On each wheel axle of a toy gecko, something must turn rotation into a slide of 1.84 mm each way, which rocks a pair of legs. The axle is 2 mm across and knurled, with a 2.8 mm shoulder as datum, and the wheel's hub begins 2.5 mm further out. An acetal fork about 2 mm thick, centred 1.2 mm from the shoulder, will straddle the part and be made to suit it. Everything must stay within 5.6 mm of the axle's centre. It runs at 300 rpm, and a blocked leg pushes back with 5 N. Yearly need: 400,000.

A plain round disc set off centre does this with one running face. Its centre lies 1.84 mm from the axle, which is the travel asked for. I make it 7.2 mm across: past the lead-in, the thinnest wall beside the bore is then 3.6 − 1.84 − 0.97 = 0.79 mm, where a 6 mm disc would leave only 0.19. Its far side reaches 5.44 mm from the axle, inside the room.

The material is PA6, which runs well against the acetal fork, and it is injection-moulded. The running face lies wholly in one mould half and has no draft or parting line, so the fork meets a true cylinder.

The 1.94 mm bore is pressed on to the 2 mm knurl, up to the shoulder, and a lead-in at its mouth helps it start. A blocked leg puts 5 × 1.84 = 9 N mm on that grip. At 2.5 mm wide, the disc fills the space up to the hub and covers the fork's full thickness.

CAD program (FreeCAD, mm):

```python
"""Eccentric. Its centre lies on +x."""

import math
import FreeCAD as App
import Part
from FreeCAD import Vector

SWING = 12.5  # each leg pair, either way
GRIP = 0.06
LEVER = 8.5  # from a leg pair's pivot to the pin by which the slide rocks it
AXLE_D = 2
THROW = LEVER * math.sin(math.radians(SWING))
ECCENTRIC_D = 7.2
ECCENTRIC_W = 2.5


def axle_bore(start, end):
    r = (AXLE_D - GRIP) / 2
    lead_in = Part.makeCone(r + 0.25, r, 0.35, Vector(0, 0, start - 0.05))
    bore = Part.makeCylinder(r, end - start - 0.2, Vector(0, 0, start + 0.3))
    return lead_in.fuse(bore)


eccentric = Part.makeCylinder(ECCENTRIC_D / 2, ECCENTRIC_W, Vector(THROW, 0, 0))
eccentric = eccentric.cut(axle_bore(0, ECCENTRIC_W))

result = eccentric
Part.show(result)
```
